One side of a boxed carriage on a small mill. The beam and its rail pass through this side, and the drive nut is mounted on its inner face.

Origin: the beam's front face, at mid-height; x points forward. Beam: x = -6 to 0, 51 high. Rail: x = 0 to 10, 15 high. The rail's nuts sit on 9 mm washers behind the beam, and the ends of their screws reach back to x = -10.5. An M8 screw runs at x = -21, z = 0; its nut has two M3 threads 21 apart, one above the other, and must be centred on the screw at assembly.

The other panels are 6 thick. The front's outer face is at x = 22, the back's at x = -35, top and bottom at z = ±57. The back has two stop tabs, 12 high at z = ±16, which must come out through this side.

A stall puts 330 N on the nut, square to the panel. 50 a year.

Everything here passes through one flat panel, so it is a laser-cut piece of 6 mm MDF, 57 x 114 mm.

The opening follows beam and rail with 0.7 mm all round. A smaller window behind the beam, 11 mm high and reaching to x = -12, lets the rail's nuts through. I keep it that small because the screw's 9 mm hole begins at x = -16.5, and the 4.5 mm of wood between them has to stay.

The nut's two holes are 4 mm for M3 screws, which leaves 0.5 mm each way to centre it.

The 330 N bends the panel, so its edges are held all round. Four notches at the top and four at the bottom take the decks' fingers, five in front take the front's tabs, and two at the rear take the back's stop tabs. The back stands just behind the nut and stiffens the panel there.

The part in OpenSCAD (millimetres):

```openscad
// Carriage nut side, drawn flat.
//
// x = 0 is the beam's front face and x points forward. y is the height that the brief calls z.
// Here z runs through the sheet, from the outer face at 0 to the inner face, where the nut sits.

$fn = 96;

T = 6;                      // MDF; set it to the measured sheet before cutting
PLAY = 0.1;                 // each finger has this much room on either side in its notch
ROD_HOLE = 9;
NUT_BOLT_HOLE = 4;          // leaves room to centre a drive nut on its screw
RAIL_W = 15;
RAIL_H = 10;
BLOCK_H = 16;
NUT_PITCH = 21;
BEAM_X = -52;
BEAM_H = 51;
TAB = 6.35;
X_SCREW_X = -73;
CARRIAGE_H = 114;
SIDE_D = 57;
SIDE_FINGERS_X = 9;
FRONT_TABS = 5;
CARRIAGE_FRONT = BLOCK_H + T;
CARRIAGE_REAR = CARRIAGE_FRONT - SIDE_D;
WINDOW_GAP = 0.7;
NUT_WINDOW = [12, 11];
STOP_TAB = 12;
STOP_PITCH = 32;

// Middle and width of every second one of count equal fingers.
function fingers(start, end, count, first) =
    let (width = (end - start) / count)
    [for (k = [first : 2 : count - 1]) [start + (k + 0.5) * width, width]];

// Middle and width of count small tabs, one tab's width apart.
function tabs(middle, count) =
    [for (k = [0 : count - 1]) [middle + (2 * k - count + 1) * TAB, TAB]];

// Notches side by side along x, cut depth deep into the edges at the given levels.
module notch_row(spans, levels, depth = T) {
    for (span = spans, v = levels)
        translate([span[0], v])
            square([span[1] + PLAY, 2 * depth], center = true);
}

// Notches one above the other along y, cut depth deep into the edges at the given places.
module notch_column(spans, places, depth = T) {
    for (span = spans, u = places)
        translate([u, span[0]])
            square([2 * depth, span[1] + PLAY], center = true);
}

NUT_HOLES = [[0, -NUT_PITCH / 2], [0, NUT_PITCH / 2]];
STOP_TABS = [for (side = [-1, 1]) [side * STOP_PITCH / 2, STOP_TAB]];

module side_profile() {
    difference() {
        translate([CARRIAGE_REAR, -CARRIAGE_H / 2])
            square([SIDE_D, CARRIAGE_H]);

        notch_row(fingers(CARRIAGE_REAR, CARRIAGE_FRONT, SIDE_FINGERS_X, 1),
                  [-CARRIAGE_H / 2, CARRIAGE_H / 2]);
        notch_column(tabs(0, FRONT_TABS), [CARRIAGE_FRONT]);
        notch_column(STOP_TABS, [CARRIAGE_REAR]);

        // beam
        translate([-T / 2, 0])
            square([T + 2 * WINDOW_GAP, BEAM_H + 2 * WINDOW_GAP], center = true);

        // rail
        translate([RAIL_H / 2, 0])
            square([RAIL_H + 2 * WINDOW_GAP, RAIL_W + 2 * WINDOW_GAP], center = true);

        // rail nuts
        translate([-NUT_WINDOW[0], -NUT_WINDOW[1] / 2])
            square(NUT_WINDOW);

        translate([X_SCREW_X - BEAM_X, 0]) {
            circle(d = ROD_HOLE);
            for (p = NUT_HOLES)
                translate(p)
                    circle(d = NUT_BOLT_HOLE);
        }
    }
}

linear_extrude(height = T)
    side_profile();
```
